- 2,000 a year, for an indoor robot that sometimes crosses wet floors.
- It keeps what a driven tyre throws forward away from a circuit board in the next bay.
- Fore and aft, measured ahead of the wheel's axle: the tyre ends at 76 mm, the floor's wheel opening at 86, and the board begins at 94.
- Across, measured outward from the chassis side wall: the outer cover's inner face is at 105, and the floor plate ends at 97.
- Upward, measured from the floor plate: the top cover's underside is at 138. Its outer corner slopes at 45 degrees and takes off 16 mm. The top cover begins only 17 mm out from the side wall; inside that, the space is open up to the underside of the lift housing's rim, at 183.5.
- The covers are plastic and come off for service. They must not rattle on this part.
- It carries no load but its own weight and spray.

Only 8 mm lies between the wheel opening and the board, and nothing loads the part, so a thin flat sheet is enough. I take 2 mm S235, laser-cut and welded to the side wall and the floor, which closes those two edges, all but the last 6.5 mm of the lower one, which stands out past the floor, and the top 3.5 mm of the upright one, which stands above the side wall. It stands 88 to 90 mm ahead of the axle: 2 mm from the opening and 4 from the board.

The other edges follow the covers. The sheet is 103.5 wide and, under the top cover, 136.5 high, which leaves 1.5 mm to the side cover and to the top cover. A 16 mm corner cut leaves about 2 mm under the slope. The gaps let the covers come off and keep them from rattling. They don't seal, so a little mist can pass.

Beside the side wall there is no top cover over the sheet. If it stopped at 136.5 there too, a window 17 mm wide and 47 mm high would stay open, through which the tyre can throw water into the board's bay. So the sheet has a tongue along the side wall, 15.5 mm wide and reaching 182 mm above the floor. That leaves 1.5 mm to the top cover's edge and to the housing's rim, and stops the direct jet. Above the top cover, 5 mm stays open between the tongue and the housing's side. A wider tongue would catch the cover as it lifts off, and the cover lies between this slit and the tyre, so no more than mist and stray drops can pass.

The model, in FreeCAD:

```python
"""Splash wall. Shuts the bay of the drive boards off from what the tyre throws.

Drawn flat: x runs outward from the robot's middle, with the side wall's face at 133; y runs up from the ground, with the floor plate's top at 34.
"""

import FreeCAD as App
import Part
from FreeCAD import Vector

WIDTH = 500
GROUND = 30
BUMPER_T = 9
BODY_X = WIDTH / 2 - BUMPER_T
TOP_Z = 175
WALL = 3
HOUSING_X = 155
HOUSING_T = 1.5
HOUSING_Z = 219
FLOOR_T = 4
WEB_T = 5
WEB_X = 128
FLOOR_Z = GROUND + FLOOR_T
WEB_OUT = WEB_X + WEB_T
SPLASH_T = 2


def prism(points, z0, z1):
    corners = [Vector(x, y, z0) for x, y in points]
    face = Part.Face(Part.makePolygon(corners + corners[:1]))
    return face.extrude(Vector(0, 0, z1 - z0))


outside, top = BODY_X - WALL - 1.5, TOP_Z - WALL - 1.5
tongue, tongue_top = HOUSING_X - 5 - 1.5, HOUSING_Z - HOUSING_T - 1.5  # fills the gap between side wall and top cover, up to the lift housing's rim
wall = prism([(WEB_OUT, FLOOR_Z), (outside, FLOOR_Z), (outside, top - 16), (outside - 16, top), (tongue, top), (tongue, tongue_top), (WEB_OUT, tongue_top)], -SPLASH_T / 2, SPLASH_T / 2)

result = wall
Part.show(result)
```
